It cools about 60 W of power devices below 85 °C in 40 °C air and carries a cabinet drive; places are y/z in mm, back from the drive's front and up. Its upright device face takes M3 screws for standoffs at 25.3/11, 25.3/59.5, 25.3/126, 51.1/32, 76.9/102, 94.1/159, 128.5/88, 166/11, 166/169, devices at 69.5/42.6, 110.1/42.6, 59.7/157, 145.5/37, and a sensor at 85.5/61, with leads through at 94.1/104 and 163/37; behind are a 60 W resistor (M3, 159/58, 159/158) and an 80 x 20 fan (71.5 pitch, centre 81.2/89.5). The cabinet wall, at y 179, has M5 screws at z 5.5 and 173.5, 27.5 behind the device face and driven from the front, while a cover screws on at z 1 and 178 (M3, y 52 and 139, 3 behind the face; those at z 1 are countersunk, their heads reaching 0.85 into the sink) and two M4 earth screws sit 45 ahead of it at z 20 and 44.

Fins, base and mounting wall all run straight up, so one 6063 extrusion, sawn to 177 mm, forms them together. The device face is then milled flat.

- Fifteen fins stand on a 6 mm base. They give about 0.15 m²; at 20 W/m²K under the fan, the devices and the resistor at full load, 120 W in all, raise them about 40 K to 80 °C, an estimate to be tested.
- Nine middle fins are 25 mm shorter and make a recess for the fan. Two of these are 5.6 mm thick, at the fan's 71.5 mm pitch, to take its screws.
- The M3 holes from the device face go right through the base, in the channels between fins or beside them.
- The fins slope 22° at both ends, so a straight driver reaches the M5 screws. A keyhole above and an open slot below let the drive hang first.
- The 4 mm rear wall thickens to 6 mm under the earth screws, for more thread.

The part in CadQuery (millimetres):

```python
"""Heat sink. y and z are the brief's places; x is 0 at the drive's right side, so the device face stands at x = -53 and the fins point to -x."""

import math
import cadquery as cq

PITCH = {3: 0.5, 4: 0.7, 5: 0.8, 6: 1.0}
TAP_DRILL = {3: 2.5, 4: 3.3, 5: 4.2, 6: 5.0}
CASE_D = 179
CASE_H = 179
CASE_T = 1
CASE_R = 1
CASE_GAP = 0.4
SINK_FACE, SINK_BASE, SINK_W, FOOT_T, LIP_T = -53, 6, 105, 4, 2
FIN_Y, FIN_PITCH, FINS, FIN_T, SHORT_FINS, SHORT_TIP, FIN_SLOPE = 21, 8.6, 15, (2.8, 2), range(3, 12), -80, 22
SLOPE_FROM = SINK_FACE - SINK_BASE - 2
FOOT_SCREWS = [(-80.5, z) for z in (5.5, CASE_H - 5.5)]  # M5, reached from the front past the fins' sloped ends
FOOT_SLOT, KEYHOLE_D, KEYHOLE_DROP = 5.5, 10, 6.5  # the drive hangs by a keyhole; the lower screw sits in an open slot
WALL_END = CASE_T + CASE_R + 0.2  # the rear wall ends clear of the cover's bends
CASE_SCREWS = [(SINK_FACE - SINK_BASE / 2, y) for y in (52, 139)]
EARTH_RIB = (14, 2)
EARTH_SCREWS = [(-8, 44), (-8, 20)]
EARTH_FACE = CASE_D - FOOT_T - EARTH_RIB[1]


def channel(k):
    """The middle of the k-th channel between the heat sink's fins."""
    return FIN_Y + (k + 0.5) * FIN_PITCH


STACK_POSTS = [(channel(0), 11), (channel(0), 59.5), (channel(0), 126), (channel(3), 32), (channel(6), 102)]
LONE_POSTS = [(channel(8), 159), (166, 169), (166, 11), (channel(12), 88)]
INVERTER_AT, INVERTER_SCREWS = (89.8, 42.6), [(-20.3, 0), (20.3, 0)]  # SDIP-25L
RECTIFIER_AT, RECTIFIER_SCREWS = (channel(4), 153), [(0, 4)]
CHOPPER_AT, CHOPPER_SCREWS = (145.5, 28.25), [(0, 8.75)]  # TO-3PF
DEVICES = [(INVERTER_AT, INVERTER_SCREWS), (RECTIFIER_AT, RECTIFIER_SCREWS), (CHOPPER_AT, CHOPPER_SCREWS)]
DEVICE_SCREWS = [(at[0] + u, at[1] + v) for at, screws in DEVICES for u, v in screws]
BRAKE_WAY = (163, 37)
FAN_WAY = (channel(8), 104)
SINK_SENSOR_AT = (channel(7), 61)
WAY_D = 5.5
FAN_P = 71.5
FAN_AT, FAN_RIB_T, FAN_THREAD = (FIN_Y + 7 * FIN_PITCH, CASE_H / 2), 5.6, 10
FAN_SCREWS = [(u * FAN_P / 2, v * FAN_P / 2) for u in (1, -1) for v in (1, -1)]
RESISTOR_AT = (159, 108)
RESISTOR_PITCH = 100


def shifted(points, at):
    return [(at[0] + x, at[1] + y) for x, y in points]


def corners(points):
    """Each corner (x, y, radius) of a closed outline, as the start, middle and end of its arc."""
    out = []
    for before, here, after in zip(points[-1:] + points[:-1], points, points[1:] + points[:1]):
        p, radius = cq.Vector(*here[:2]), here[2]
        a, b = (cq.Vector(*before[:2]) - p).normalized(), (cq.Vector(*after[:2]) - p).normalized()
        half = a.getAngle(b) / 2
        reach = radius / math.tan(half)
        out.append((p + a * reach, p + (a + b).normalized() * (radius * (1 / math.sin(half) - 1)), p + b * reach))
    return out


def outline(points, z):
    """The closed outline with rounded corners, at height z."""
    arcs = corners(points)
    last = arcs[-1][2]
    wire = cq.Workplane("XY", origin=(0, 0, z)).moveTo(last.x, last.y)
    for start, middle, end in arcs:
        wire = wire.lineTo(start.x, start.y).threePointArc((middle.x, middle.y), (end.x, end.y))
    return wire.close()


def drill_depth(size, thread):
    return thread + 3 * PITCH[size]


def tapped_hole(size, thread, point=0.6):
    """The room of a blind tapped hole, from z = 0 downward."""
    r, deep = TAP_DRILL[size] / 2, drill_depth(size, thread)
    return (
        cq.Workplane("XZ")
        .polyline([(0, 0), (size / 2, 0), (size / 2, -thread), (r, -thread), (r, -deep), (0, -deep - point * r)])
        .close()
        .revolve(360, (0, 0, 0), (0, 1, 0))
    )


def sink_outline():
    back, rear, front = SINK_FACE - SINK_BASE, CASE_D - FOOT_T, CASE_T + CASE_GAP
    points = [(SINK_FACE, front, 0.5), (SINK_FACE, rear, 2), (-EARTH_RIB[0], rear, 0.5), (-EARTH_RIB[0], EARTH_FACE, 0.5), (-WALL_END, EARTH_FACE, 0.5),
              (-WALL_END, CASE_D, 0.5), (-SINK_W, CASE_D, 0.5), (-SINK_W, rear, 0.5), (back, rear, 2)]
    for k in reversed(range(FINS)):
        y, (root, thin), tip = FIN_Y + k * FIN_PITCH, FIN_T, SHORT_TIP if k in SHORT_FINS else -SINK_W
        if k in (SHORT_FINS[0], SHORT_FINS[-1]):  # the ribs that the fan is screwed to
            y, root, thin = FAN_AT[0] + math.copysign(FAN_P / 2, y - FAN_AT[0]), FAN_RIB_T, FAN_RIB_T
        points += [(back, y + root / 2, 1.2), (tip, y + thin / 2, 0.6), (tip, y - thin / 2, 0.6), (back if k else SINK_FACE - LIP_T, y - root / 2, 1.2)]
    return points + [(SINK_FACE - LIP_T, front, 0.5)]


RESISTOR_SCREWS = shifted([(0, RESISTOR_PITCH / 2), (0, -RESISTOR_PITCH / 2)], RESISTOR_AT)
SINK_THREADS, CASE_THREAD, CASE_SINK, THROUGH_BASE = STACK_POSTS + LONE_POSTS + DEVICE_SCREWS + RESISTOR_SCREWS + [SINK_SENSOR_AT], 9, 5, SINK_BASE + 2

low, high, drop = CASE_T, CASE_H - CASE_T, (SINK_W + 1 + SLOPE_FROM) * math.tan(math.radians(FIN_SLOPE))
case_thread, fan_thread = tapped_hole(3, CASE_THREAD), tapped_hole(3, FAN_THREAD)

sink = outline(sink_outline(), low).extrude(high - low)
for z, way in ((low, 1), (high, -1)):  # the fins' sloped ends
    sink = sink.cut(
        cq.Workplane("XZ")
        .polyline([(SLOPE_FROM, z), (-SINK_W - 1, z), (-SINK_W - 1, z + way * drop)])
        .close()
        .extrude(-channel(FINS))
    )

face = cq.Workplane("YZ", origin=(SINK_FACE, 0, 0))
sink = sink.cut(face.pushPoints(SINK_THREADS).circle(3 / 2).extrude(-THROUGH_BASE))
sink = sink.cut(face.pushPoints([FAN_WAY, BRAKE_WAY]).circle(WAY_D / 2).extrude(-THROUGH_BASE))

wall, wall_t = cq.Workplane("XZ", origin=(0, CASE_D, 0)), CASE_D - EARTH_FACE
sink = sink.cut(
    wall.pushPoints(shifted(FOOT_SCREWS, (0, -KEYHOLE_DROP / 2)))
    .slot2D(KEYHOLE_DROP + FOOT_SLOT, FOOT_SLOT, 90)
    .extrude(wall_t)
)
sink = sink.cut(wall.pushPoints(shifted(FOOT_SCREWS[1:], (0, -KEYHOLE_DROP))).circle(KEYHOLE_D / 2).extrude(wall_t))
sink = sink.cut(wall.pushPoints(EARTH_SCREWS).circle(4 / 2).extrude(wall_t))

for x, y in CASE_SCREWS:
    sink = sink.cut(case_thread.translate((x, y, high)))
    sink = sink.cut(case_thread.rotate((0, 0, 0), (1, 0, 0), 180).translate((x, y, low)))
    sink = sink.cut(cq.Workplane(obj=cq.Solid.makeCone(CASE_SINK / 2, 0, CASE_SINK / 2, cq.Vector(x, y, low))))
for y, z in shifted(FAN_SCREWS, FAN_AT):
    sink = sink.cut(fan_thread.rotate((0, 0, 0), (0, 1, 0), -90).translate((SHORT_TIP, y, z)))

result = sink
```
